A battery cabinet of 125 kg stands on castors 484 apart lengthwise. Two beams on its 2 mm floor pan carry the load between them, half each: 613 N, spread out. Design the beam.

Datum: the beam's centreline on top of the pan. The bottom row of batteries stands on the beam, 33 above the pan. The pan's flat is 551 long. Under the beam, M6 nuts and bolt ends stand up to 7 high, 2 and 10 to the outer side of the centreline. Further out, the next nut's edge is at 48.5. An M4 screw in a tapped collar, 6 across, stands 3 high under the beam too, 18 to the inner side and 266 ahead of mid-length. The twin beam's centreline lies 106 away on the inner side.

A bulkhead's foot rests on top and takes an M5 bolt from above, 223.7 behind mid-length. The beam is joined to the pan before coating. We build 2,000 cabinets a year, so 4,000 beams.

The beam has to bridge nuts, give the batteries a flat seat and join to thin sheet. A hat section does all three. It is 2 mm DC01, laser-cut and folded feet first, then spot-welded to the pan and coated with it.

Height is fixed at 33. The crown is 66 wide over the walls, with 62 by 31 free inside, so the bolt ends stand clear. The feet make the section 94 wide. Their outer edge is 47 from the centreline, 1.5 short of the next nut.

Strength isn't the limit. The moment is 613 × 484 / 8 = 37 N·m. With a section modulus of about 2,600 mm³ the stress is 14 MPa, and the sag is about 0.1 mm even without help from the pan.

The length of 546 stays on the pan's flat and reaches over both castor plates. A 6.4 hole in the crown takes the M5 clinch nut, which can't be reached after welding.

CAD program (CadQuery, mm):

```python
"""Base stiffener. Spot-welded into the base from castor to castor; the bottom row and the bulkhead stand on it"""

import cadquery as cq

DEPTH = 590
FASCIA_DEPTH = 26
SKIN, FRAME, BASE = 1, 1.5, 2  # sheet thicknesses; every inside radius is one thickness
FIT = 0.3  # room under a cover's folded edge, for the tolerance of bends and paint; its screws draw the edge in
BACK = DEPTH - FASCIA_DEPTH
REAR = BACK - SKIN - FIT  # outer face of the rear panel
REAR_IN = REAR - FRAME
CLINCH = {4: 5.4, 5: 6.4, 6: 8.7}
FIRST_FLOOR_H = 35
STOP_Y = 22
BAY_L = 470
BULKHEAD_Y = STOP_Y + BAY_L
BASE_MID = (FRAME + REAR_IN) / 2
STIFFENER_W = 66
STIFFENER_L = 546
WELD_FOOT = 16
FOOT_BOLT_Y = 13


def hat(plane, width, rise, foot, t, length):
    """A hat section whose feet lie on the plane's x axis; width and rise are inside sizes."""
    w = width / 2
    near = [(-w - foot, 0), (-w, 0), (-w, rise), (w, rise), (w, 0), (w + foot, 0)]
    far = [(-w - foot, t), (-w - t, t), (-w - t, rise + t), (w + t, rise + t), (w + t, t), (w + foot, t)]
    return (
        cq.Workplane(plane)
        .polyline(near + far[::-1])
        .close()
        .extrude(length / 2, both=True)
        # inside of the bends
        .edges("|Y and (not (<X or >X or <Z or >Z))")
        .fillet(t)
        # outside of the bends
        .edges("|Y and (<Z or >Z) and (not (<X or >X))")
        .fillet(2 * t)
    )


crown = FIRST_FLOOR_H - 2 * BASE
stiffener = hat("XZ", STIFFENER_W - 2 * BASE, crown, WELD_FOOT, BASE, STIFFENER_L)
bolt_hole = (
    cq.Workplane("XY", origin=(0, BULKHEAD_Y + FOOT_BOLT_Y - BASE_MID, crown))
    .circle(CLINCH[5] / 2)
    .extrude(BASE)
)

result = stiffener.cut(bolt_hole)
```
